The last tilting link of a heavy robot arm hangs from one side on the tilt reducer and holds the motor and reducer that spin the tool; 60 are needed a year. From the point where the tilt axis (y) meets the tool axis (z, tool downwards), the tilt reducer's output face is at y = 90, with a 60 mm nose and 12 M10 screws of class 12.9 on a 124 mm circle; its case, 256 mm across, begins at y = 95 and the forearm at y = 109. The motor, 130 mm square, sits at z = −70, shaft down, with a 110 mm pilot and four M8 screws on 145; the tool reducer's flange meets z = −200, with a 150 mm body rising 90 mm inside and 20 M8 screws on 194. With x towards the forearm, a thin cover goes over the back of the tilt reducer's seat on two M5 screws at x = −80, z = ±20, and a mast for the motor's cables on two more at x = 98, z = −85, y = −57 and −35. An 8 mm zeroing pin must meet the forearm's hole, 117 mm from the tilt axis and 7.5° above x, and the tool flange's, at x = −97, y = 0. The load gives 2 kN m about the tilt axis, 4 at peak.

A barrel for the tool reducer must run into a side disc for the tilt reducer. Ductile iron, sand-cast, makes that in one piece; a welded one would need many parts and could warp at three precise seats.

The disc is 214 mm across and 20 thick, which gives the M10 threads two diameters. Twelve screws at about 50 kN hold 12 × 50 × 0.15 × 0.062 m = 5.6 kN m by friction, above the 4 kN m peak. The disc's rim sweeps down into the barrel, where the bending is greatest.

The barrel's lower flange is 14 mm thick. A groove behind it lets the 20 M8 threads run right through. At the groove the wall is 11 mm, and 2 kN m gives only about 9 MPa.

The barrel reaches y = 107, clear of the forearm. Seats have 3 mm of stock and are milled, with bored pilots. There are also two grease ports and two reamed holes for a zeroing pin.

CAD program (build123d, mm):

```python
"""Wrist body."""

import functools
import math
from collections import namedtuple
from build123d import *

FOREARM_ANGLE = 7.5
STOCK = 3  # on cast faces that are machined
LEAD_IN = 1  # chamfer at the mouth of each seat
DRAFT = 1.5
BACK_FACE = 6  # width of the side cutter that faces the back of a flange
PITCH = {3: 0.5, 4: 0.7, 5: 0.8, 6: 1, 8: 1.25, 10: 1.5, 12: 1.75, 16: 2, 20: 2.5}
CORE = {3: 2.5, 4: 3.3, 5: 4.2, 6: 5, 8: 6.8, 10: 8.5, 12: 10.2, 16: 14, 20: 17.5}
PLUG_M = 12
MASTER = 8  # each axis has a pair of reamed holes that take this gauge pin at its zero
DOWN = Rot(180, 0, 0)
NEAR = Rot(90, 0, 0)
FAR = NEAR * Rot(0, 180, 0)
AFT = Plane.YZ.location
HERE = Location()
UP = (Align.CENTER, Align.CENTER, Align.MIN)
CUT = Mode.SUBTRACT


def lift(z):
    return Pos(0, 0, z)


def spin(angle):
    return Rot(0, 0, angle)


def polar(radius, angle):
    return radius * math.cos(math.radians(angle)), radius * math.sin(math.radians(angle))


def around(frame, radius, angles):
    return [frame * Pos(*polar(radius, a)) for a in angles]


def circle(frame, radius, count, start=0):
    return around(frame, radius, [start + 360 * k / count for k in range(count)])


def grid(frame, xs, ys):
    return [frame * Pos(x, y) for x in xs for y in ys]


def pair(half, middle=0):
    return middle - half, middle + half


def barrel(d, z0, z1, at=HERE, mode=Mode.ADD):
    with Locations(at * lift(z0)):
        Cylinder(d / 2, z1 - z0, align=UP, mode=mode)


def block(xs, ys, zs, at=HERE, mode=Mode.ADD):
    with Locations(at * Pos(min(xs), min(ys), min(zs))):
        Box(*(abs(b - a) for a, b in (xs, ys, zs)), align=Align.MIN, mode=mode)


def outline(corners):
    """A face through corners (x, y) or (x, y, radius)."""
    with BuildSketch() as face:
        Polygon(*[c[:2] for c in corners], align=None)
        for c in corners:
            if len(c) > 2:
                fillet(face.vertices().sort_by_distance((*c[:2], 0))[0], c[2])
    return face.sketch


def rounded(xs, ys, radius):
    return outline([(xs[0], ys[0], radius), (xs[1], ys[0], radius), (xs[1], ys[1], radius), (xs[0], ys[1], radius)])


def stadium(x0, x1, r):
    with BuildSketch() as face:
        with Locations(((x0 + x1) / 2, 0)):
            SlotCenterToCenter(x1 - x0, 2 * r)
    return face.sketch


def prism(face, z0, z1, at=HERE, edge=0, taper=0):
    """The face drawn from z0 to z1; edge rounds both rims."""
    with BuildPart() as solid:
        extrude(lift(z0) * face, z1 - z0, dir=(0, 0, 1), taper=taper)
        if edge:
            rims = solid.faces().sort_by(Axis.Z)
            fillet(rims[0].edges() + rims[-1].edges(), edge)
    return at * solid.part


def across(face, y0, y1, edge=0):
    """A side view (x, z) drawn from y0 to y1."""
    return prism(face, -max(y0, y1), -min(y0, y1), NEAR, edge)


def spun(corners, at=HERE):
    """The half section (radius, z) turned about z."""
    with BuildPart() as solid:
        revolve(NEAR * outline(corners), Axis.Z)
    return at * solid.part


Cut = namedtuple("Cut", "kind place d depth more")


def tapped(places, m, depth, through=False):
    return [Cut("tap", p, m, depth, depth if through else depth + 3 * PITCH[m]) for p in places]


def ported(places, wall, m=PLUG_M):
    """A grease port: the thread of its plug, drilled on through the wall."""
    return [Cut("tap", p, m, m + 5, wall) for p in places]


def reamed(places, d, depth):
    return [Cut("ream", p, d, depth, 0) for p in places]


def faced(place, d, inner=0, stock=STOCK):
    return [Cut("face", place, d, stock, inner)]


def padded(places, size, stock=STOCK, band=0):
    """A milled rectangle, or a band of that width along its edge."""
    return [Cut("pad", p, size, stock, band) for p in places]


def bored(place, d, depth, cored):
    return [Cut("bore", place, d, depth, cored)]


def cutter(kind, d, depth, more):
    if kind == "rim" and more:
        with BuildPart() as frame:
            beyond, kept = (rounded(pair(d[0] / 2 + k), pair(d[1] / 2 + k), more + k) for k in (2, 1))
            add(prism(beyond, -depth - 1, 1))
            add(prism(kept, -depth - 1, 1, taper=45), mode=CUT)
        return frame.part
    if kind == "pad":
        with BuildSketch() as pad:
            RectangleRounded(*d, 10)
            if more:
                Rectangle(d[0] - 2 * more, d[1] - 2 * more, mode=CUT)
        return prism(pad.sketch, 0, depth + 1)
    if kind == "slot":
        return prism(stadium(*pair((d[0] - d[1]) / 2), d[1] / 2), -depth - 1, 1)
    r = d / 2
    if kind == "rim":
        return spun([(r - depth - 1, 1), (r + 1, -depth - 1), (r + 1, 1)])
    if kind in ("back", "groove"):
        width = BACK_FACE if kind == "back" else depth
        return spun([(more / 2, 0), (r, 0), (r, width), (more / 2, width)])
    if kind == "spigot":
        return spun([(more / 2, 0), (r, 0), (r, depth + 1), (more / 2 - LEAD_IN - 1, depth + 1), (more / 2, depth - LEAD_IN)])
    wall = {"face": [(r, depth + 1), (r, 0)],
            "bore": [(r + LEAD_IN + 0.5, 0.5), (r, -LEAD_IN), (r, -depth)]}.get(kind, [(r, 0.5), (r, -depth)])
    if kind == "tap" and more > depth:
        wall += [(CORE[d] / 2, -depth), (CORE[d] / 2, -more)]
    return spun([(0, wall[-1][1]), *wall[::-1], (0, wall[0][1])])


def machine(cuts):
    """Takes the machined features out of the part that is being built."""
    for shape in dict.fromkeys((c.kind, *c[2:]) for c in cuts):
        tool = cutter(*shape)
        add([c.place * tool for c in cuts if (c.kind, *c[2:]) == shape], mode=CUT)


def casting(skin, hollows):
    with BuildPart() as piece:
        add(skin)
        for hollow in hollows:
            add(hollow, mode=CUT)
    return piece.part


Motor = namedtuple("Motor", "side body cap pilot pcd screw flange shaft shaft_l key_l plug")
WRIST_MOTOR = Motor(130, 170, 45, 110, 145, 8, 12, 22, 58, 40, 100)  # 130 servo flange
Ring = namedtuple("Ring", "r angles m length")


def ring(r, count, m, length, start=0, skip=0):
    return Ring(r, [start + 360 * k / count for k in range(skip, count - skip)], m, length)


def ring_at(frame, screws):
    return around(frame, screws.r, screws.angles)


def motor_bolts(frame, motor):
    return circle(frame, motor.pcd / 2, 4, 45)


CASE_5 = ring(117, 20, 8, 20, 9)
OUTPUT_5 = ring(62, 12, 10, 70, 15)
NOSE_5 = 60
CASE_6 = ring(97, 20, 8, 20, 9)
PILOT_6 = 150


def near_face(at, y):
    return at * Pos(0, y) * NEAR


def far_face(at, y):
    return at * Pos(0, y) * FAR


def boss(at, d, y0, y1, parting=None, edge=0):
    """A round boss along y; with a parting at that y it has draft."""
    def rim(y):
        return d / 2 - (0 if parting is None else abs(y - parting) * math.tan(math.radians(DRAFT))), y, *([edge] if edge else [])

    middle = [(d / 2, parting)] if parting is not None and y0 < parting < y1 else []
    return spun([(0, y0), rim(y0), *middle, rim(y1), (0, y1)], at * FAR)


MASTER_5 = Pos(CASE_5.r, 0)
DISC_D = 214
DISC_YS = (70, 90)
MOTOR_6_Z = -70
CASE_6_Z = -200
AXIS_6, MOTOR_6_AT, DISC_FACE = lift(CASE_6_Z), lift(MOTOR_6_Z), far_face(HERE, DISC_YS[1])
WRIST_COVER_BOLTS = grid(HERE, (-80,), pair(20))
PORTS_6 = [spin(a) * Pos(100, 0, CASE_6_Z + 96) * AFT for a in (0, 180)]
MASTER_6, EAR = Pos(-CASE_6.r, 0), Rot(0, -FOREARM_ANGLE, 0)  # the ear has axis 5's mastering hole
MAST_X, MAST_Y = 98, -46
MAST_AT, MAST_BOLTS = Pos(MAST_X, MAST_Y) * AFT, grid(HERE, pair(11), (-85,))


@functools.cache
def wrist_body_skin():
    top = MOTOR_6_Z - 4
    with BuildPart() as cradle:  # the disc's rim sweeps down into the barrel
        add(boss(HERE, DISC_D, -70, DISC_YS[1] + STOCK, edge=4))
        add(prism(outline([(-80, -115), (DISC_YS[0] - 3, -30, 90), (DISC_YS[0] - 3, 120), (-80, 120)]), -120, 120, AFT), mode=CUT)
        add(boss(HERE, DISC_D - 26, -80, DISC_YS[0]), mode=CUT)
        block(pair(70), pair(DISC_YS[0] - 3), (top, 0), mode=CUT)  # room for the motor's corners
    with BuildPart() as skin:
        add(spun([(0, CASE_6_Z - STOCK), (107, CASE_6_Z - STOCK), (107, CASE_6_Z + 14, 2), (88, CASE_6_Z + 14, 3), (88, CASE_6_Z + 28, 3), (103, CASE_6_Z + 30, 4),
                  (99, top - 22, 30), (88, top, 4), (0, top)]))
        add(prism(rounded(pair(70), (-70, 80), 12), top - 22, top))
        add(prism(rounded(pair(64), pair(57), 8), top - 1, MOTOR_6_Z + STOCK))
        barrel(126, top - 1, MOTOR_6_Z + STOCK)  # the land that seals round the motor's pilot
        add(prism(rounded((60, MAST_X), pair(23, MAST_Y), 3), top - 22, top))
        add(EAR * across(stadium(100, CASE_5.r, 12), DISC_YS[0], DISC_YS[1] + STOCK))
        add(cradle.part)
        add(boss(HERE, 272, DISC_YS[1] + STOCK, 130), mode=CUT)
    return skin.part


def wrist_body_hollows():
    r, pilot = PILOT_6 / 2, WRIST_MOTOR.pilot / 2 - STOCK
    return [spun([(0, -10), (r - STOCK, -10), (r - STOCK, 16), (r + 2, 16), (r + 2, 102, 10), (pilot, 104), (pilot, 140), (0, 140)], AXIS_6),
            boss(HERE, NOSE_5 - 2 * STOCK, DISC_YS[0] - 2, 110)]


def wrist_body_cuts():
    seat = AXIS_6 * DOWN
    return [*faced(seat, 220, PILOT_6 - 10), *bored(seat, PILOT_6, 17, PILOT_6 - 2 * STOCK), *tapped(ring_at(seat, CASE_6), 8, 14, True),
            *padded([MOTOR_6_AT], (134, 118)), Cut("groove", MOTOR_6_AT, 130, STOCK + 1, WRIST_MOTOR.pilot - 10),
            *bored(MOTOR_6_AT, WRIST_MOTOR.pilot, 8, WRIST_MOTOR.pilot - 2 * STOCK), *tapped(motor_bolts(MOTOR_6_AT, WRIST_MOTOR), 8, 15),
            *faced(DISC_FACE, 272, NOSE_5 - 10), *bored(DISC_FACE, NOSE_5, 7, NOSE_5 - 2 * STOCK), *tapped(ring_at(DISC_FACE, OUTPUT_5), 10, DISC_YS[1] - DISC_YS[0], True),
            *tapped([near_face(HERE, DISC_YS[0]) * p for p in WRIST_COVER_BOLTS], 5, 10), *ported(PORTS_6, 32), *tapped([MAST_AT * p for p in MAST_BOLTS], 5, 11),
            *reamed([far_face(EAR * MASTER_5, DISC_YS[1])], MASTER, DISC_YS[1] - DISC_YS[0] + 1), *reamed([AXIS_6 * MASTER_6 * DOWN], MASTER, 15)]


blank = casting(wrist_body_skin(), wrist_body_hollows())
cuts = wrist_body_cuts()

with BuildPart() as piece:
    add(blank)
    machine(cuts)

result = piece.part
```
